Small food must not slip out between the uprights of a grill basket's long walls. Design the level member that closes the gaps. Five go in each wall, 11.5 mm apart, so ten per basket and 500,000 a year.

Along x, measured from the basket's far end, it crosses eighteen upright 1.4 mm wires at x = 18.5 to 222.5, every 12 mm, and is welded to each while the wall is still flat. The wall folds up afterwards, and the corners beyond the end uprights have to stay free for that. Hands go near those corners when the basket is washed, so nothing should catch.

When the full basket is shaken sideways, a kilo at 2 g pushes on one wall: about 4 N for each of these. Pieces 15 mm across must be held back.

A straight length of 1.4 mm steel wire does it. At 11.5 mm spacing it leaves 10.1 mm between levels, well under the 15 mm piece.

Strength is no issue. Even if the whole 4 N landed midway between two uprights, the moment would be 4 x 12 / 4 = 12 N mm, or 45 MPa.

The length is 206 mm, from x = 17.5 to 223.5. That takes each end 1 mm past the centre of the last upright, so the weld has full wire under it, while only 0.3 mm shows beyond the upright's side. There is little to scratch a hand, and nothing reaches into the corner. The wire is straightened, cut and put in the welding jig; it needs no bend or end forming.

CAD program (FreeCAD, mm):

```python
"""Side wire."""

import FreeCAD as App
import Part
from FreeCAD import Vector

MESH_D = 1.4
TRIM = 1  # a wire's end past its last crossing
CROSS_COUNT, CROSS_PITCH, FIRST_X = 18, 12, 18.5
CROSS_XS = [FIRST_X + i * CROSS_PITCH for i in range(CROSS_COUNT)]

start = FIRST_X - TRIM
end = CROSS_XS[-1] + TRIM

result = Part.makeCylinder(
    MESH_D / 2, end - start, Vector(start, 0, 0), Vector(1, 0, 0)
)
Part.show(result)
```
